A vertical 5.96 mm rod beside an underwater column sets where a lift comes to rest. It must slide freely by hand, then lock at any height.

- Datum: the rod's axis, x toward the column, y to the rear.
- The aluminium column's side face is at x 6.5. A rib 12 mm across, centred at (10.5, −7), stands out from it.
- Behind, the column has a pocket with its floor at y 1 and its rear face at y 10. A notch 14.1 mm high leads into it from the side. M3 threads in the floor at x 18.3 and 24.7 take cap screws, with heads 3 mm high that may not stand out at the rear.
- A thumbscrew comes from the front: M4 x 10.5 under a 6 mm collar, turned by hand to 0.4 N·m.
- Hold 150 N along the rod.
- Steady load in water for days; 60 yearly.

Sliding and locking in one hole calls for a slit clamp. The block is milled from 6061-T6, which matches the column and resists stress corrosion under steady load.

The slit, 0.4 mm wide, runs from the 6 mm bore to the outer face, and the wall opposite, 1.6 mm at its thinnest, is the hinge. The thumbscrew sits 7 mm outboard, clear in the front jaw and threaded in the rear one. Its 0.4 N·m pulls with about 500 N. Levered about the hinge, that presses the rod with up to 500 × 10.75 / 3.75 = 1,430 N. At a friction of 0.1 on two sides it holds about 290 N, to be tested.

A tongue 4.5 mm thick reaches into the pocket. At 14 mm high it fits the notch, which keeps the block square, and the screw heads end 1.5 mm inside the rear face. The jaws clear the rib by 0.2 mm.

The part in CadQuery (millimetres):

```python
"""Clamp block. Around the stop rod's axis; the tongue reaches into the column's rear pocket.
The thin wall opposite the slit is its hinge, under steady load in water, hence 6061, which is proof against stress corrosion."""

import cadquery as cq

BREAK = 0.3
CLEAR = {3: 3.4, 4: 4.5}  # ISO 273 medium clearance holes
CORNER_R = 2.1  # inside corners that a 4 mm cutter leaves
POCKET_Y = 1
SIDE_X = -21.5
SIDE_D = 6
CLAMP_H = 14
CLAMP_W = 11
CLAMP_OUT, CLAMP_IN, SLIT_W = 10.5, 4.5, 0.4  # from the rod's axis
CLAMP_SCREW_X = -7
TONGUE_END, TONGUE_SCREWS = 7, (-3.2, 3.2)

half, end = CLAMP_W / 2, TONGUE_END - SIDE_X
block = (
    cq.Workplane("XY", origin=(0, 0, -CLAMP_H / 2))
    .polyline([(-CLAMP_OUT, -half), (CLAMP_IN, -half), (CLAMP_IN, POCKET_Y), (end, POCKET_Y), (end, half), (-CLAMP_OUT, half)])
    .close()
    .moveTo(0, 0)
    .circle(SIDE_D / 2)
    .extrude(CLAMP_H)
    .edges("%CIRCLE")
    .chamfer(BREAK)
    .edges(cq.selectors.NearestToPointSelector((CLAMP_IN, POCKET_Y, 0)))
    .fillet(CORNER_R)
)

slit = cq.Workplane("XY", origin=(-CLAMP_OUT, 0, 0)).box(CLAMP_OUT, SLIT_W, CLAMP_H, centered=(False, True, True))

# clear in the front jaw, M4 in the rear one
clamp_screw = cq.Workplane("XZ", origin=(CLAMP_SCREW_X, 0, 0))
clear_hole = clamp_screw.circle(CLEAR[4] / 2).extrude(half)
tapped_hole = clamp_screw.circle(4 / 2).extrude(-half)

tongue_holes = (
    cq.Workplane("XZ")
    .pushPoints([(x - SIDE_X, 0) for x in TONGUE_SCREWS])
    .circle(CLEAR[3] / 2)
    .extrude(CLAMP_W, both=True)
)

result = block.cut(slit).cut(clear_hole).cut(tapped_hole).cut(tongue_holes)
```
